Design the body that bends in the fork of a robot's forearm and carries the last axis. Datum: the crossing of the bend axis (y) and tool axis (x).

- Bend reducer: output face at y = -26, 54 mm rim, eight M3 threads on 44, the first 22.5° from x.
- Opposite, at y = 30: a trunnion with a 30 mm spigot, 6 long, and four M3 screws on 38.
- Tool reducer: 74 mm body, back face at x = 54, eight M3 screws on 64.
- Two mitre gears, 27 mm across, meet at the datum on shafts along x and y; the x shaft runs in a bearing of 28 mm outside diameter. They need grease.
- Fork: cheeks at y = ±44, with bosses of 42 mm radius in to ±32.
- Mastering, with the wrist straight: a 4 mm gauge pin comes through the cheek on the +y side at x = 37, z = 0, and a flat key 4 mm wide lies across the rims of nose and tool flange, also on the +y side.

The bend drive peaks at 20 N m. Produce 200 a year.

The fork asks for a ball cut flat on both sides, with a nose for the tool reducer. I cast it solid in A356. The two bores make the hollow, so no core is needed.

The ball has 44 mm radius. Its flats at y = ±30 run 2 mm from the fork's bosses. A 30 mm bore along y and a 28 mm bore along x meet in the middle and form the gear room, greased through an M6 port at the rear. Both seats on the bend axis are bored in one set-up, so that reducer and trunnion line up.

The reducer's screws go in from the far side, down 6 mm holes 48 mm deep, with 8 mm of metal under their heads. Only six of eight are used, because the two nearest the nose would break into the gear room. At 20 N m each holds 20 / (0.022 × 6) = 150 N, which friction from 2 kN of preload covers twice.

The part in build123d (millimetres):

```python
"""Wrist body."""

import functools
import math
from typing import NamedTuple
from build123d import *

STOCK = 2.5  # on cast faces that are machined
LEAD = 0.5  # lead-in chamfer
SLIP = 0.03  # what a pilot is smaller than its seat, and the bearing than its bore
PITCH = {3: 0.5, 4: 0.7, 5: 0.8, 6: 1, 8: 1.25, 9: 0.75, 10: 1.5, 16: 2}
CLEAR = {3: 3.4, 4: 4.5, 5: 5.5, 6: 6.6, 8: 9, 10: 11}
WRIST_ZERO_PIN = 4
ZERO_DEPTH = 8
KEY_W, KEY_DEPTH, KEY_L, KEY_CORNER = 4, 3.5, 5, 1.5


def at_x(x, z=0):
    return Plane((x, 0, z), x_dir=(0, 1, 0), z_dir=(1, 0, 0))


def at_y(y, x=0, z=0):
    """A side view at y. It faces the near side."""
    return Plane((x, y, z), x_dir=(1, 0, 0), z_dir=(0, -1, 0))


def at_z(z):
    return Plane.XY.offset(z)


def polar(r, angle):
    return r * math.cos(math.radians(angle)), r * math.sin(math.radians(angle))


def ring(count, pcd, first=None):
    return [polar(pcd / 2, (180 / count if first is None else first) + 360 * k / count) for k in range(count)]


def oblong(u0, u1, v0, v1, r):
    return [(u1 - r, v0 + r, r), (u1 - r, v1 - r, r), (u0 + r, v1 - r, r), (u0 + r, v0 + r, r)]


def normal(a, b):
    """Angle of the outward normal on the tangent from circle a to circle b."""
    return math.degrees(math.atan2(b[1] - a[1], b[0] - a[0]) - math.acos(max(-1, min(1, round((a[2] - b[2]) / math.dist(a[:2], b[:2]), 12)))))


def rim(circle, angle, inset=0):
    du, dv = polar(circle[2] - inset, angle)
    return circle[0] + du, circle[1] + dv


def corners(points):
    """Circles for an anticlockwise polygon whose corners are (u, v) or (u, v, radius)."""
    circles = []
    for before, (u, v, *r), after in zip(points[-1:] + points[:-1], points, points[1:] + points[:1]):
        a, b = normal((*before[:2], 0), (u, v, 0)), normal((u, v, 0), (*after[:2], 0))
        turn = (b - a + 180) % 360 - 180
        radius = math.copysign(r[0], turn) if r else 0
        circles.append((*rim((u, v, -radius / math.cos(math.radians(turn / 2))), a + turn / 2), radius))
    return circles


def wrap(circles, inset=0):
    """For each circle of an outline: where the outline meets it, the middle of its arc, and where it leaves."""
    spans = []
    for before, circle, after in zip(circles[-1:] + circles[:-1], circles, circles[1:] + circles[:1]):
        a, b = normal(before, circle), normal(circle, after)
        turn = (b - a) % 360 if circle[2] >= 0 else -((a - b) % 360)
        spans.append([rim(circle, a + turn * t, inset) for t in (0, 0.5, 1)])
    return spans


def outline(circles, plane=Plane.XY, inset=0):
    """The sketch inside a band laid anticlockwise round circles (u, v, r); a negative r is a hollow."""
    spans, edges = wrap(circles, inset), []
    for (start, middle, end), after in zip(spans, spans[1:] + spans[:1]):
        if math.dist(start, middle) > 1e-4:
            edges.append(Edge.make_three_point_arc(start, middle, end))
        if math.dist(end, after[0]) > 1e-3:
            edges.append(Edge.make_line(end, after[0]))
    return plane * Face(Wire(edges))


def disc(d, plane=Plane.XY, centre=(0, 0)):
    return plane * Pos(*centre) * Face(Wire.make_circle(d / 2))


def spin(profile, plane=Plane.XY, mode=Mode.ADD):
    """Revolves an anticlockwise half section of (radius, height) corners about the plane's normal."""
    revolve(outline(corners(profile), Plane(plane.origin, plane.x_dir, -plane.y_dir)), Axis(plane.origin, plane.z_dir), mode=mode)


class Holes(NamedTuple):
    """Like holes in a face. kind: drill, flat (bottom), ream, bore (a seat with lead-in), tap (blind) or tap through. way -1 enters from behind the plane."""
    plane: Plane
    points: list
    kind: str
    d: float
    depth: float
    way: int = 1
    lead: float = LEAD

    def mouths(self, lift=0):
        return [Plane(self.plane.from_local_coords((u, v, self.way * lift)), self.plane.x_dir, self.plane.z_dir * self.way) for u, v in self.points]

    def seats(self, frame=Pos(), lift=0):
        return [frame * mouth.location for mouth in self.mouths(lift)]

    def threads(self):
        return [{"male": False, "d": self.d, "pitch": PITCH[self.d], "from": list(a.origin), "to": list(b.origin)} for a, b in zip(self.mouths(), self.mouths(-self.depth))]

    @property
    def drilled(self):
        return self.depth + 3 * PITCH[self.d] if self.kind == "tap" else self.depth


def sink(*patterns):
    """Cuts patterns of holes into the part that is being built."""
    for holes in patterns:
        r, floor = holes.d / 2, [(0, -holes.depth)]
        if holes.kind == "tap":
            core = r - PITCH[holes.d] / 2
            floor = [(0, -holes.drilled), (core, -holes.drilled), (core, -holes.depth)]
        mouth = [(r, -holes.lead), (r + holes.lead, 0)] if holes.kind == "bore" else [(r, 0)]
        cutter = Solid.revolve(outline(corners([*floor, (r, -holes.depth), *mouth, (0, 0)]), Plane.XZ), 360, Axis.Z)
        add([cutter.moved(seat) for seat in holes.seats()], mode=Mode.SUBTRACT)


CENTRE = [(0, 0)]


def on_rim(face, r, angle):
    """The mouth of a mastering notch in the rim of a face; its x points outward."""
    return Plane(face.location * Rot(0, 0, angle) * Pos(r, 0))


def notch(mouth):
    extrude(outline(oblong(-KEY_DEPTH, KEY_DEPTH, -KEY_W / 2, KEY_W / 2, KEY_CORNER), mouth), KEY_L, dir=-mouth.z_dir, mode=Mode.SUBTRACT)


class Frame(NamedTuple):
    side: float
    corner: float
    flange: float
    pilot: float
    pilot_h: float
    pcd: float
    screw: int
    shaft: float
    shaft_l: float
    flat: float  # from the axis
    brake_l: float
    encoder_d: float
    encoder_l: float
    encoder_turn: float  # of its socket from the power socket


class Reducer(NamedTuple):
    size: int
    ratio: int
    od: float
    race_l: float
    out_d: float
    length: float
    bolts: tuple  # count, circle and thread of the outer race
    out_bolts: tuple
    grams: int
    feed: str  # motor shaft, hollow shaft or input shaft
    o_rings: tuple = ()  # bores of those in the back and in the output face
    lift: float = 0  # how far a motor plate sets the motor back from the adapter
    series: str = ""  # where it is not the standard one

    @property
    def pitch_r(self):
        return round(self.size * 2.54) / 2

    @property
    def pilot_r(self):
        return (self.od - SLIP) / 2

    @property
    def hat_t(self):
        return 3 if self.feed == "motor shaft" else 6

    @property
    def shaft_end(self):
        return FRAME_60.shaft_l - ADAPTER_T - self.lift

    def outer_points(self):
        return ring(*self.bolts[:2])

    def holding_taps(self):
        return Holes(at_z(self.hat_t), ring(2, self.bolts[1], 0), "tap", 3, 7, -1)

    def output_points(self):
        return ring(*self.out_bolts[:2])

    def output_holes(self):
        return Holes(at_z(self.length), self.output_points(), "tap through", self.out_bolts[2], self.length - self.race_l)


FRAME_60 = Frame(60, 77, 6, 50, 3, 70, 4, 14, 30, 6, 30, 44, 20, 90)
UNIT_5 = Reducer(14, 80, 74, 19, 54, 31, (8, 64, 3), (8, 44, 3), 660, "input shaft")
UNIT_6 = UNIT_5._replace(ratio=50)
ADAPTER_T = 10
B6001 = (12, 28, 8)
FORE_HALF = 52
FORK_BOSS_Y = 32
J5_DRIVE = Plane((0, -57, 0), x_dir=(1, 0, 0), z_dir=(0, 1, 0))
FORK_ZERO = Holes(at_y(FORE_HALF), [(37, 0)], "ream", WRIST_ZERO_PIN, FORE_HALF - FORK_BOSS_Y + 0.5, -1)
BALL_R, NOSE_R, NOSE_X, WRIST_HALF, WRIST_CLEAR_R, GEAR_BORE = 44, 40, 60, 30, 45, 30
J6_DRIVE = at_x(NOSE_X - 6)
TRUNNION = Plane((0, WRIST_HALF, 0), x_dir=(1, 0, 0), z_dir=(0, 1, 0))
TRUNNION_SPIGOT = 6
TRUNNION_POINTS = ring(4, 38)
J5_OUTPUT = J5_DRIVE.offset(UNIT_5.length)
WRIST_PILOT = Holes(at_y(-WRIST_HALF), CENTRE, "bore", UNIT_5.out_d, WRIST_HALF + J5_OUTPUT.origin.Y)
WRIST_BOLTS = Holes(J5_OUTPUT, UNIT_5.output_points()[1:-1], "drill", CLEAR[3], 9, -1)  # six of the eight: two lie behind the room of the mitre gears
WRIST_SINKS = Holes(TRUNNION, WRIST_BOLTS.points, "flat", 6, WRIST_HALF - J5_OUTPUT.origin.Y - 8)
WRIST_BORE = Holes(J5_OUTPUT, CENTRE, "bore", GEAR_BORE, WRIST_HALF - J5_OUTPUT.origin.Y, -1)
TRUNNION_SEAT = Holes(TRUNNION, CENTRE, "bore", GEAR_BORE, TRUNNION_SPIGOT)
TRUNNION_TAPS = Holes(TRUNNION, TRUNNION_POINTS, "tap", 3, 7)
J6_POCKET = Holes(at_x(NOSE_X), CENTRE, "bore", UNIT_6.od, NOSE_X - J6_DRIVE.origin.X)
J6_PASSAGE = Holes(J6_DRIVE, CENTRE, "bore", B6001[1] + SLIP, J6_DRIVE.origin.X - 2)
MITRE_PORT = Holes(at_x(-BALL_R), CENTRE, "tap", 6, 8, -1)  # greases the mitre gears, whose room sealed bearings shut
MITRE_WAY = Holes(at_x(-BALL_R), CENTRE, "drill", 4, BALL_R - GEAR_BORE / 2 + 1, -1)
J6_TAPS = Holes(J6_DRIVE, UNIT_6.outer_points(), "tap", 3, 6)
WRIST_ZERO = Holes(at_y(WRIST_HALF), FORK_ZERO.points, "ream", WRIST_ZERO_PIN, ZERO_DEPTH, -1)
NOSE_NOTCH = on_rim(at_x(NOSE_X), NOSE_R - KEY_CORNER, 0)  # runs right through the rim


@functools.cache
def wrist_skin():
    front, flat = NOSE_X + STOCK, WRIST_HALF + STOCK
    with BuildPart() as part:
        with BuildSketch(Plane.XZ):
            with BuildLine():
                ball = CenterArc((0, 0), BALL_R, 86, 94)
                Polyline(ball @ 1, (front + 3, 0), (front, NOSE_R - 0.2), ball @ 0)
            make_face()
        revolve(axis=Axis.X)
        for side in (1, -1):
            spin([(0, flat), (WRIST_CLEAR_R - STOCK, flat, 3), (WRIST_CLEAR_R - STOCK + 1, BALL_R + 5), (0, BALL_R + 5)], Plane((0, 0, 0), z_dir=(0, side, 0)), Mode.SUBTRACT)
    return part.part


@functools.cache
def make_wrist_body():
    with BuildPart() as part:
        add(wrist_skin())
        split(bisect_by=at_x(NOSE_X), keep=Keep.BOTTOM)
        for side in (1, -1):
            extrude(disc(2 * WRIST_CLEAR_R, at_y(side * WRIST_HALF)), BALL_R, dir=(0, side, 0), mode=Mode.SUBTRACT)
        sink(WRIST_PILOT, WRIST_BORE, WRIST_BOLTS, WRIST_SINKS, TRUNNION_SEAT, TRUNNION_TAPS, J6_POCKET, J6_PASSAGE, J6_TAPS, WRIST_ZERO, MITRE_PORT, MITRE_WAY)
        notch(NOSE_NOTCH)
    return part.part


result = make_wrist_body()
```
